Housing of a saltwater fly reel, 300 a year, as light as stiffness allows. Datum: reel axis, z = 0 at the rear rim, z toward the crank, x toward the rod.

- Spindle: 20 mm flange seated at z −0.6, 5.98 mm pilot behind it, four M2.5 screws on a 13 mm circle. A 19 mm cap covers them at z −3.5.
- Four pawl posts on z 1.6, M2.5 screws from outside: radius 47.1 at 84.7° and 264.7°, radius 47.8 at 105.7° and 285.7°.
- Plunger tails sweep radius 28 down to z 1.4.
- Spool rims: 112.6 mm at z 6.5 to 7.8; 114.3 mm at z 33.6 to 34.9. Gap 0.5 mm at most, never rubbing.
- Foot: hollowed to radius 60.35, centred on z 20.7, M2.5 screws at y ±7.1.
- Drag knob, 50 mm across, up to z 45.2, to be shielded.

Loads: 100 N on a crank knob at z 62; 90 N line pull.

Stiffness round the spool decides this part, so it is one piece of 6061-T6, turned from bar with all bores in one chucking and then anodised. The bores are 113.2 and 115.3 mm, for gaps of 0.3 mm behind and 0.5 mm in front, where a push on the crank moves the rim most.

Two windows, 26.4 mm wide, save weight. They leave a 19.2 mm bridge under the foot and a 12 mm one opposite, with R6 corners for the cutter. The back is closed against sand and thickens toward the spindle as a shallow cone. The back hangs mainly on the foot's bridge, so a ledge 3.7 mm high stays inside there and is milled away elsewhere, clear of the posts. A groove at radius 28 goes down to z 0.8 and clears the plunger tails by 0.6 mm. The front ring reaches z 46.4, past the drag knob. Screw heads are countersunk from outside.

The part in CadQuery (millimetres):

```python
"""Frame."""

import math
import cadquery as cq

SMALL_M, SMALL_CLEAR, SUNK_HEAD_D = 2.5, 2.7, 5.6
FRAME_D, FRAME_W, EDGE, RIM_EDGE = 120.7, 46.4, 0.4, 0.2
REAR_RING, FRONT_RING, WINDOW_R = 7.5, 12.5, 6
REAR_BORE, FRONT_BORE = 113.2, 115.3  # 0.5 round the front flange, of which 100 N on a knob take up 0.45
FOOT_BRIDGE, FAR_BRIDGE = 19.2, 12
STEP_D, STEP_H = 114.6, 0.6
CROWN = 3.5  # the back rises to the cap as a shallow cone
FLOOR, FRONT_BORE_Z = 1.6, 32.6  # inside of the back, and start of the front bore
LEDGE_R, LEDGE_Z, LEDGE_ANGLE, LEDGE_END_R = 42.5, 5.3, 55, 8  # stiffens the back where it hangs on the foot's bridge
TRACK_W, TRACK_Z = 5.6, 0.8  # room for the tails of the click plungers
FRAME_R, WINDOW_W = FRAME_D / 2, FRAME_W - REAR_RING - FRONT_RING
WINDOW_Z = REAR_RING + WINDOW_W / 2
FOOT_SCREW_PITCH = 14.2
FOOT_SCREWS = [(side * FOOT_SCREW_PITCH / 2, 0) for side in (-1, 1)]
CAP_D = 19
PILOT_D = 6
FLANGE_Z = -0.6
RECESS_D, SPINDLE_PCD, SPINDLE_SCREWS, SPINDLE_SCREW_Z = 21, 13, 4, -3.4
CLICK_R = 28
PIVOT, PAWL_NOSE, PAWL_ANGLES = cq.Vector(45, -14), cq.Vector(40.4, -0.3), (102, 282)
PAWL_BOSS_R = 4.6
PAWL_TIP_R = 1
PAWL_BACK_R = 12
POST_SCREW_Z = -0.9
WIRE_D = 0.7
EYE_R = 3
LEG = 7.5
LEG_SLANT = 30


def turn(point, angle):
    c, s = math.cos(math.radians(angle)), math.sin(math.radians(angle))
    return cq.Vector(point.x * c - point.y * s, point.x * s + point.y * c)


def polar(radius, angle):
    return turn(cq.Vector(radius, 0), angle)


def meet(a, ra, b, rb):
    """The point ra from a and rb from b, on the left of the way from a to b."""
    span, way = (b - a).Length, (b - a).normalized()
    along = (ra**2 - rb**2 + span**2) / (2 * span)
    return a + way * along + turn(way, 90) * math.sqrt(ra**2 - along**2)


PAWL_TIP = PAWL_NOSE - PIVOT
PAWL_BACK = meet(cq.Vector(), PAWL_BACK_R - PAWL_BOSS_R, PAWL_TIP, PAWL_BACK_R - PAWL_TIP_R)
LEG_WAY = polar(1, LEG_SLANT + 90)
LEG_ROOT = PIVOT + PAWL_BACK + polar(PAWL_BACK_R + WIRE_D / 2, LEG_SLANT) + LEG_WAY * LEG
EYE = LEG_ROOT + polar(EYE_R, LEG_SLANT)
POST_HOLES = [turn(point, angle) for point in (PIVOT, EYE) for angle in PAWL_ANGLES]
SPINDLE_HOLES = [polar(SPINDLE_PCD / 2, i * 360 / SPINDLE_SCREWS) for i in range(SPINDLE_SCREWS)]

frame = (
    cq.Workplane("XZ")
    .polyline([
        (PILOT_D / 2, -CROWN), (CAP_D / 2, -CROWN), (STEP_D / 2, -STEP_H), (STEP_D / 2, 0),
        (FRAME_R - EDGE, 0), (FRAME_R, EDGE), (FRAME_R, FRAME_W - EDGE), (FRAME_R - EDGE, FRAME_W),
        (FRONT_BORE / 2 + RIM_EDGE, FRAME_W), (FRONT_BORE / 2, FRAME_W - RIM_EDGE),
        (FRONT_BORE / 2, FRONT_BORE_Z), (REAR_BORE / 2, FRONT_BORE_Z),
        (REAR_BORE / 2, LEDGE_Z), (LEDGE_R, LEDGE_Z), (LEDGE_R, FLOOR),
        (CLICK_R + TRACK_W / 2, FLOOR), (CLICK_R + TRACK_W / 2, TRACK_Z),
        (CLICK_R - TRACK_W / 2, TRACK_Z), (CLICK_R - TRACK_W / 2, FLOOR),
        (RECESS_D / 2, FLOOR), (RECESS_D / 2, FLANGE_Z), (PILOT_D / 2, FLANGE_Z),
    ])
    .close()
    .revolve(360, (0, 0, 0), (0, 1, 0))
)

# The ledge stays only beside the foot's bridge
outer_r = REAR_BORE / 2
middle_r = outer_r - LEDGE_END_R
inner_r = middle_r - LEDGE_END_R
start = polar(outer_r, LEDGE_ANGLE)
first_end = polar(middle_r, LEDGE_ANGLE) + polar(LEDGE_END_R, LEDGE_ANGLE - 90)
last_end = polar(middle_r, -LEDGE_ANGLE) + polar(LEDGE_END_R, 90 - LEDGE_ANGLE)
ledge_gap = (
    cq.Workplane("XY", origin=(0, 0, FLOOR))
    .moveTo(start.x, start.y)
    .threePointArc((-outer_r, 0), polar(outer_r, -LEDGE_ANGLE))
    .threePointArc(last_end, polar(inner_r, -LEDGE_ANGLE))
    .threePointArc((-inner_r, 0), polar(inner_r, LEDGE_ANGLE))
    .threePointArc(first_end, start)
    .close()
    .extrude(LEDGE_Z - FLOOR)
)
frame = frame.cut(ledge_gap)

# Two windows leave the foot's bridge at +x and a narrower one opposite
for bridge, reach in ((FOOT_BRIDGE, FRAME_D), (FAR_BRIDGE, -FRAME_D)):
    windows = (
        cq.Workplane("YZ")
        .pushPoints([(side * (bridge + FRAME_D) / 2, WINDOW_Z) for side in (-1, 1)])
        .rect(FRAME_D, WINDOW_W)
        .extrude(reach)
        .edges("|X")
        .fillet(WINDOW_R)
    )
    frame = frame.cut(windows)

foot_holes = (
    cq.Workplane("YZ", origin=(FRAME_R, 0, WINDOW_Z))
    .pushPoints(FOOT_SCREWS)
    .circle(SMALL_M / 2)
    .extrude(-FOOT_BRIDGE / 2)
)
frame = frame.cut(foot_holes)

# The screws of spindle and posts are sunk into the back from outside
for points, head_z in ((SPINDLE_HOLES, SPINDLE_SCREW_Z), (POST_HOLES, POST_SCREW_Z)):
    frame = (
        frame.copyWorkplane(cq.Workplane("YX", origin=(0, 0, head_z - STEP_H)))
        .pushPoints([(point.y, point.x) for point in points])
        .cskHole(SMALL_CLEAR, SUNK_HEAD_D + 2 * STEP_H, 90)
    )

result = frame
```
